This housing holds a two-lens camera in the nose of a robotic mower and shields it from twigs, sun and hose water. Take the origin on the centreline at lens height, in the camera board's front face, with x forward. The board is 84 x 22 mm, with screw holes 14 mm each side and lens barrels of 14 mm, 32 mm each side, that reach x = 13.5. The camera module is itself sealed to IP67. A clear pane of 94 x 24 x 1.5 mm with 10 mm corners covers both lenses. The housing sits in a notch 119 mm wide, open above, in front and behind to the space under the cover, whose rear edge is at x = −29 and floor 19.5 mm below the origin. It hangs from two cover bosses that face down at x = −42, 50 mm each side and 9 mm up, with pilots for 2.9 mm screws. The bumper's face is at x = 40. 3,000 are needed yearly.

Sunlight decides the material: ASA keeps its colour and toughness outdoors. I mould the pod along x as an open-backed box, 118 mm wide and 40 mm high, with 3 mm walls. The sides narrow by 3.4 mm over 40 mm, so it slips off its core easily.

The front wall is 4 mm thick. A 1.5 mm recess lets the pane lie flush, and 16 mm holes clear the barrels. Two bosses reach back from that wall to the board's face and take its screws from behind, so no screw shows. The pod's face ends at x = 16, well behind the bumper.

Two flat ears run back under the cover's bosses. Their 3.2 mm holes point upward, across the mould's opening direction, so I drill them afterwards and avoid two slides. Eleven shallow grooves run along the top.

The model, in FreeCAD:

```python
"""Camera pod, in the mower's coordinates: x forward, y to the left, z up. The brief's origin lies at (350, 0, 191)."""

import math
import FreeCAD as App
import Part
from FreeCAD import Vector

DRAFT = math.tan(math.radians(1))
LEAST_DRAFT = math.tan(math.radians(0.6))
SIDES = (1, -1)  # left, right
PILOT = {2.9: 2.3, 3.5: 2.8, 4.2: 3.3}  # cored holes for thread-forming screws
POD = ((48, 172, 8), (59, 186, 10), (57, 212, 12))  # y, z, radius
POD_BACK, POD_FRONT, POD_Z, POD_RIBS = 322, 366, 191, 11
POD_EAR, LENS_Y, CAMERA_SCREW_Y, CAMERA_BACK = (308, 50, 200), 32, 14, 348
FORWARD = Vector(1, 0, 0)


def upright(half):
    """The outline of which this is the right-hand half, from the bottom up."""
    return [*half, *((-y, z, r) for y, z, r in reversed(half))]


def oblong(length, width, r, y=0, z=0):
    return [(y + a * length / 2, z + b * width / 2, r) for a, b in ((1, -1), (1, 1), (-1, 1), (-1, -1))]


def outline(corners, inset=0, x=0):
    """A wire through corners (y, z, radius), anticlockwise, moved in by inset."""
    points, bends = [Vector(x, y, z) for y, z, _ in corners], []
    for k, point in enumerate(points):
        back = (points[k - 1] - point).normalize()
        on = (points[(k + 1) % len(points)] - point).normalize()
        half, middle = back.getAngle(on) / 2, (back + on).normalize()
        tip = point + middle * (inset / math.sin(half))
        r = corners[k][2] and corners[k][2] - inset
        bends.append((tip + back * (r / math.tan(half)), tip + middle * (r / math.sin(half) - r), tip + on * (r / math.tan(half)), r))
    edges = []
    for k, (start, middle, end, r) in enumerate(bends):
        if r:
            edges.append(Part.Arc(start, middle, end).toShape())
        edges.append(Part.LineSegment(end, bends[(k + 1) % len(bends)][0]).toShape())
    return Part.Wire(edges)


def loft(corners, *levels):
    """A solid through the outline at each (x, inset)."""
    return Part.makeLoft([outline(corners, inset, x) for x, inset in levels], True, True)


def peg(d, x0, x1, y, draft=DRAFT):
    """A boss or a cored hole, d across at x1 and wider toward x0."""
    wide = d / 2 + draft * abs(x1 - x0)
    radii = (wide, d / 2) if x1 > x0 else (d / 2, wide)
    return Part.makeCone(*radii, abs(x1 - x0), Vector(min(x0, x1), y, POD_Z), FORWARD)


def pilot_hole(size, mouth, floor, y):
    """A deep cored hole for a thread-forming screw, to size over its first turns."""
    return peg(PILOT[size] + 2 * LEAST_DRAFT * (4 - abs(floor - mouth)), mouth, floor, y, LEAST_DRAFT)


def pod_pane():
    return oblong(94, 24, 10, 0, POD_Z)


def pod_holes():
    x, y, z = POD_EAR
    return [Part.makeCylinder(3.2 / 2, 3.5, Vector(x, side * y, z - 3.2)) for side in SIDES]


def pod_moulding():
    x, y, z = POD_EAR
    pod = loft(upright(POD), (POD_BACK, 0), (POD_FRONT - 4, 3.4), (POD_FRONT, 6.5))
    pod = pod.cut(loft(upright(POD), (POD_BACK - 1, 3), (POD_FRONT - 4, 6.4)))
    pod = pod.cut(Part.Face(outline(pod_pane(), -0.1, POD_FRONT - 1.5)).extrude(FORWARD * 2))
    for k in range(POD_RIBS):
        across = 4.4 * (k - POD_RIBS // 2)
        pod = pod.cut(loft(oblong(2, 4, 0, across, POD[2][1]), (POD_BACK + 28, -0.1), (POD_BACK + 6, 0.15)))
    for side in SIDES:  # ears and camera bosses
        ear = Part.makeLoft(
            [outline(oblong(wide, thick, 0, side * (y - 5 - grown + wide / 2), z - 1.56), x=end)
             for end, wide, thick, grown in ((x - 5, 11.4, 3, 0), (POD_BACK, 11.9, 3.4, 0.2), (POD_FRONT - 3.5, 9, 4.2, 0.7))],
            True, True)
        pod = pod.fuse(ear).removeSplitter()
        pod = pod.fuse(peg(6, POD_FRONT - 3, CAMERA_BACK + 2, side * CAMERA_SCREW_Y)).removeSplitter()
        pod = pod.cut(pilot_hole(2.9, CAMERA_BACK + 2, POD_FRONT - 4, side * CAMERA_SCREW_Y))
        pod = pod.cut(Part.makeCylinder(16 / 2, 5, Vector(POD_FRONT - 5, side * LENS_Y, POD_Z), FORWARD))
    return pod


pod = pod_moulding()
for hole in pod_holes():
    pod = pod.cut(hole)

result = pod.removeSplitter()
Part.show(result)
```
